This piece keeps the tools of a toy cleaning trolley from falling over. It plugs into two 25 mm uprights, 176 mm apart, from the front. The datum lies midway between their axes, at the height of the mortises: 3.4 mm wide, 18.2 mm high, 15.5 mm deep and open at the far end. Collars overhang the uprights from 17.5 mm up.

A broom stick leans on the left side, 55 mm forward. On the right, a dustpan's handle, 25 x 17.6 mm with its brush, hangs at x = 56, 32 mm forward, leaning 22 degrees outward; the pan's shoulder rests at x = 88, 16.5 mm up. A 33 mm mop head passes straight down at x = 30, 60 mm forward. A bucket's handle comes out forward under the middle, up to 5.6 mm below the datum. A child may lift the trolley by this piece, with 20 N. We need 100,000 a year for wet indoor use.

A U-shaped band reaches 86 mm forward, round the mop's way down, and gives the broom an arm to lean on. It is polypropylene, 3.2 mm thick at the top and thinner below for draft, moulded with an upward pull. At the uprights it is 28 mm high, to give the tongues a shoulder; in front only 18.5 mm, so its underside stays 3.6 mm above the bucket's handle.

Each end is a tongue, 18 mm high, forked into two 4.5 mm prongs. They spring together in the mortise and catch behind it by 0.8 mm, one up and one down. One slide forks both tongues.

The loop for the dustpan is 13 mm high. At 22 degrees the handle needs 25/cos 22 + 13 x tan 22 = 32.2 mm of width, so the opening is 32.7 mm at its narrowest. The loop's corner near the mop is rounded, which leaves the mop head about 1.6 mm. The prongs should begin to yield near 50 N on the front, an estimate to be tested.

The part in FreeCAD (millimetres):

```python
"""Rail. The origin lies in the top edge, between the uprights."""

import FreeCAD as App
import Part
from FreeCAD import Vector
from math import radians, tan

WALL = 2
DRAFT, CORE_DRAFT = 1, 0.6
POST_X = 88
POST_R = 12.5
TONGUE_H, TONGUE_T, TONGUE_PRONG, TONGUE_BARB = 18, 3.2, 4.5, 0.9
MORTISE_END = 3
RAIL_FRONT = -86
RAIL_R = 28
RAIL_T = TONGUE_T
RAIL_H, RAIL_H_FRONT, RAIL_KNEE = 28, 18.5, -52
RAIL_TONGUE_Z = -16.5
LOOP_X0, LOOP_X1, LOOP_FRONT, LOOP_BACK = 39.5, 72, -43.3, -21.8  # the loop on the right arm that takes the dustpan's handle
LOOP_TOP, LOOP_H, LOOP_T = -12, 13, 2.4


def rise(length, angle=DRAFT):
    return length * tan(radians(angle))


def prism(points, direction):
    """A closed polygon, extruded."""
    return Part.Face(Part.makePolygon(points + points[:1])).extrude(direction)


def block(x0, x1, y0, y1, r, depth, taper=CORE_DRAFT):
    """A block with round corners that hangs from z = 0 and narrows downwards."""
    inset = rise(depth, taper)
    left, right, front, back = x0 + r, x1 - r, y0 + r, y1 - r
    lengthwise = prism(
        [Vector(x0, front, 0), Vector(x1, front, 0), Vector(x1 - inset, front, -depth), Vector(x0 + inset, front, -depth)],
        Vector(0, back - front, 0),
    )
    crosswise = prism(
        [Vector(left, y0, 0), Vector(left, y1, 0), Vector(left, y1 - inset, -depth), Vector(left, y0 + inset, -depth)],
        Vector(right - left, 0, 0),
    )
    corners = []
    for x, y, angle in ((right, back, 0), (left, back, 90), (left, front, 180), (right, front, 270)):
        corner = Part.makeCone(r - inset, r, depth, Vector(x, y, -depth), Vector(0, 0, 1), 90)
        corner.rotate(Vector(x, y, 0), Vector(0, 0, 1), angle)
        corners.append(corner)
    return lengthwise.multiFuse([crosswise] + corners).removeSplitter()


def across(points):
    """A side view, given as (y, z), extruded over the whole width."""
    return prism([Vector(-2 * POST_X, y, z) for y, z in points], Vector(4 * POST_X, 0, 0))


def edge_across(solid, y, z):
    """The edge over the whole width that passes through (y, z)."""
    return min(solid.Edges, key=lambda edge: edge.CenterOfMass.distanceToPoint(Vector(0, y, z)))


def symmetric(*upper):
    """Points (y, height above the tongue's middle), mirrored to its lower half."""
    return [(y, RAIL_TONGUE_Z + h) for y, h in upper] + [(y, RAIL_TONGUE_Z - h) for y, h in reversed(upper)]


TONGUE_TIP = MORTISE_END + 5.3


def fork_slit():
    """The gap between a tongue's prongs, seen from the side."""
    half, root, end = TONGUE_H / 2 - TONGUE_PRONG, WALL - POST_R, TONGUE_TIP + 2
    slit = across(symmetric((root, half), (end, half + rise(end - root, CORE_DRAFT))))
    return slit.makeFillet(3, [edge_across(slit, y, z) for y, z in symmetric((root, half))])


def tongue():
    """A forked tongue, seen from the side. Its prongs spring up and down, so that no sway of the rail lifts a barb off."""
    half, catch = TONGUE_H / 2, MORTISE_END + 0.3
    return across(symmetric(
        (-POST_R, half + rise(POST_R + catch, CORE_DRAFT)),
        (catch, half),
        (catch, half + TONGUE_BARB),
        (catch + 0.8, half + TONGUE_BARB),
        (TONGUE_TIP, half - 0.7),
    )).cut(fork_slit())


def loop():
    # The dustpan's handle stands in it, behind the mop's way down
    left, front, back = LOOP_X0 - LOOP_T, LOOP_FRONT - LOOP_T, LOOP_BACK + LOOP_T
    depth = LOOP_H - LOOP_TOP
    eye = block(left, POST_X + POST_R, front, back, 3 + LOOP_T, depth)
    for x0, x1 in ((LOOP_X0, LOOP_X1), (LOOP_X1 + LOOP_T, POST_X + POST_R)):
        eye = eye.cut(block(x0, x1, LOOP_FRONT, LOOP_BACK, 3, depth, -CORE_DRAFT))
    # The loop's two walls rise to the rail's arm
    below_top = prism(
        [
            Vector(0, 0, LOOP_TOP), Vector(LOOP_X1 + LOOP_T, 0, LOOP_TOP), Vector(POST_X, 0, -1.5),
            Vector(POST_X, 0, -depth - 1), Vector(0, 0, -depth - 1),
        ],
        Vector(0, -POST_X, 0),
    )
    return eye.common(below_top)


def rail_side():
    """The rail seen from the side, with its shoulders and its tongue."""
    top, foot = RAIL_TONGUE_Z + TONGUE_H / 2, RAIL_TONGUE_Z - TONGUE_H / 2
    shoulder = -POST_R - rise(8)
    side = across([
        (RAIL_FRONT - 1, 1), (shoulder, 1), (-POST_R, top + 1), (-POST_R, foot - 1), (-POST_R - rise(3), -RAIL_H - 1),
        (RAIL_KNEE + 3, -RAIL_H - 1), (RAIL_FRONT + RAIL_T, -RAIL_H_FRONT), (RAIL_FRONT - 1, -RAIL_H_FRONT),
    ])
    side = side.makeFillet(4, [edge_across(side, shoulder, 1)])
    return side.fuse(tongue()).removeSplitter()


# A closed frame, of which the side view leaves the front and the two arms
out, inn, end = POST_X + RAIL_T / 2, POST_X - RAIL_T / 2, TONGUE_TIP + 2 + RAIL_R
frame = block(-out, out, RAIL_FRONT, end, RAIL_R, RAIL_H).cut(
    block(-inn, inn, RAIL_FRONT + RAIL_T, end - RAIL_T, RAIL_R - RAIL_T, RAIL_H, -CORE_DRAFT)
)
frame = frame.makeFillet(1, [edge for edge in frame.Edges if abs(edge.CenterOfMass.z) < 1e-4])
rail = frame.common(rail_side()).fuse(loop()).removeSplitter()

result = rail
Part.show(result)
```
